This plate caps the left length stop of a saw sled. It seats the clamp lever and carries a sliding holder beside the block below. Take x back from the block's front, y left from its blade end.

- Block: 29 wide, 58 long, with M5 threads at x 7 and 22, y 33.5, for M5 x 12 socket screws that should enter 9.5. Their heads are 8.5 wide and 5 high and must lie below the top.
- Lever: M6 stud at x 13.5, y 47, hub 14 wide, on a 12 mm washer. The washer must sit 2.5 above the block for the stud to reach its nut. Clamping force 1,670 N.
- Holder: 15 wide, hangs under the plate on the line x 38.5. Two thumb screws with 5.3 mm shanks hold it, 24 apart, the first at y 9. It must slide 18 to the left.

Handled daily in a dusty shop. 500 pieces a year.

The plate has to reach past the 29 mm block to the holder's far edge, 38.5 + 7.5 = 46 mm, so it is 46 x 58. It is milled from 6061-T6 bar and black anodised, for wear from hands and thumb screws.

Both the M5 screws and the lever's washer want a seat 2.5 mm above the block. A thickness of 8 mm with recesses 5.5 deep gives that, and sinks the 5 mm heads by 0.5. The lever's recess is 15.5 wide, so the 14 mm hub turns freely. The clamping force goes straight through the 2.5 mm floor into the block, at about 21 MPa under the washer.

One slot serves both thumb screws. Its centres are 24 + 18 = 42 mm apart, from y 9 to 51, and it is 5.5 wide, which leaves 0.1 mm each side of the shanks. Edges are chamfered 0.5 mm for the hand.

CAD program (OpenSCAD, mm):

```openscad
// Left plate. x runs toward the user and y to the user's right, so the brief's y is -y here.

$fn = 96;

LEFT = -1;
EDGE = 0.5; // chamfer on the stops' pieces
CLEAR = [[3, 3.4], [3.5, 3.9], [4, 4.3], [5, 5.5], [6, 6.6]];
SLOT_X = 13.5;
STOP_L = 58;
STOP_R = 2;
BLOCK_W = 29;
PLATE_W = 46;
PLATE_T = 8;
PLATE_SCREW = 5;
PLATE_SCREW_Y = 33.5;
PLATE_SCREW_X = [7, BLOCK_W - 7];
SCREW_RECESS = 11.5;
LEVER_RECESS = 15.5;
RECESS_DEPTH = 5.5;
CLAMP = 6;
CLAMP_Y = 47;
HOLDER_L = 42;
HOLDER_W = 15;
HOLDER_X = PLATE_W - HOLDER_W / 2;
THUMB_SPAN = 24;
THUMB_Y = [(HOLDER_L - THUMB_SPAN) / 2, (HOLDER_L + THUMB_SPAN) / 2];
PLATE_SLOT = 42; // between centres; it starts at the inner thumb screw
PLATE_SLOT_W = 5.5;
PLATE_SLOT_Y = THUMB_Y[0] + PLATE_SLOT / 2;

hand = LEFT;
eps = 0.01;

// Upright post with both rims chamfered
module corner_post() {
    cylinder(r = STOP_R - EDGE, h = PLATE_T);
    translate([0, 0, EDGE])
        cylinder(r = STOP_R, h = PLATE_T - 2 * EDGE);
}

module blank() {
    hull()
        for (x = [STOP_R, PLATE_W - STOP_R], y = [STOP_R, STOP_L - STOP_R])
            translate([x, hand * y, 0])
                corner_post();
}

module slot() {
    hull()
        for (side = [-1, 1])
            translate([HOLDER_X, hand * PLATE_SLOT_Y + side * PLATE_SLOT / 2, -eps])
                cylinder(d = PLATE_SLOT_W, h = PLATE_T + 2 * eps);
}

// Through hole with a recess in the top face
module cbore_hole(d, recess_d, depth) {
    translate([0, 0, -eps])
        cylinder(d = d, h = PLATE_T + 2 * eps);
    translate([0, 0, PLATE_T - depth])
        cylinder(d = recess_d, h = depth + eps);
}

module plate() {
    difference() {
        blank();
        slot();
        for (x = PLATE_SCREW_X)
            translate([x, hand * PLATE_SCREW_Y, 0])
                cbore_hole(lookup(PLATE_SCREW, CLEAR), SCREW_RECESS, RECESS_DEPTH);
        translate([SLOT_X, hand * CLAMP_Y, 0])
            cbore_hole(lookup(CLAMP, CLEAR), LEVER_RECESS, RECESS_DEPTH);
    }
}

plate();
```
